The deck of a sampling boat is ASA sheet 2.5 mm thick, too thin to hold a thread. Under its round service opening something must take the lid's screws.

From the centre of the opening:
- The opening is 152 mm across and must stay clear, because the pump passes through it.
- Six M3 x 20 screws come down on a radius of 83 mm, at 30° from the bow line and every 60° after that. Lid, spacer and deck use up 12.5 mm of their length.
- Knurled brass inserts 6 mm long, melted into 4 mm holes with an iron, are to be used, as the lid comes off often.
- The deck's underside is flat to a radius of 89.2 mm, then curves down.
- Water that creeps along a screw must not reach the hull.
- The black lid and the deck get hot in the sun.
- One per boat, 200 boats a year.

I make one ring rather than six loose blocks: it keeps the screws on their circle and stiffens the edge of the opening. It is routed from 12 mm ABS, which bonds well to the deck and expands much as it does. A laser would char and melt ABS this thick, with a risk of fire and poisonous fumes. An aluminium ring would strain the bond each time the deck heats up.

The screws reach 7.5 mm into the ring. I drill the insert holes 9 mm deep from the deck side, so 3 mm of solid plastic closes them below. Bonded against the deck, the inserts are also trapped.

The band is 11 mm wide, from the opening's edge to a radius of 87 mm. That would leave only 2 mm of plastic outside an insert, so a 12 mm round boss at each screw brings it to 4 mm. The bosses reach a radius of 89 mm, just inside the flat of the deck.

The model, in FreeCAD:

```python
"""Round frame."""

import math
import FreeCAD as App
import Part
from FreeCAD import Vector

HOLES_R = 83
HOLE_ANGLES = range(30, 360, 60)
ROUND_HOLES = [(HOLES_R * math.cos(math.radians(a)), HOLES_R * math.sin(math.radians(a))) for a in HOLE_ANGLES]
ROUND_OPENING = 76  # radius
FRAME_T, FRAME_W, FRAME_BOSS = 12, 11, 12  # the plastic ring, bonded under the deck, grows with deck and lid in the sun
FRAME_INSERT_D, FRAME_HOLE_L = 4, 9  # M3 inserts, trapped under the deck in blind holes, so that no water follows a screw


def polar(radius, angle):
    a = math.radians(angle)
    return Vector(radius * math.cos(a), radius * math.sin(a), 0)


def round_outline(width):
    """The outer edge of the band, with a bulge around each screw boss."""
    rim, boss = ROUND_OPENING + width, FRAME_BOSS / 2
    # half the angle over which a boss stands out of the rim
    half = math.degrees(math.acos((rim**2 + HOLES_R**2 - boss**2) / (2 * rim * HOLES_R)))
    edges = []
    for a in HOLE_ANGLES:
        edges.append(Part.Arc(polar(rim, a - half), polar(HOLES_R + boss, a), polar(rim, a + half)).toShape())
        edges.append(Part.Arc(polar(rim, a + half), polar(rim, a + 30), polar(rim, a + 60 - half)).toShape())
    return Part.Wire(edges)


def plate(outline, thickness):
    """A flat piece, standing on z = 0."""
    return Part.Face(outline).extrude(Vector(0, 0, thickness))


bonded = plate(round_outline(FRAME_W), FRAME_T)
bonded = bonded.cut(Part.makeCylinder(ROUND_OPENING, FRAME_T))
for x, y in ROUND_HOLES:
    bonded = bonded.cut(Part.makeCylinder(FRAME_INSERT_D / 2, FRAME_HOLE_L, Vector(x, y, FRAME_T - FRAME_HOLE_L)))

result = bonded
Part.show(result)
```
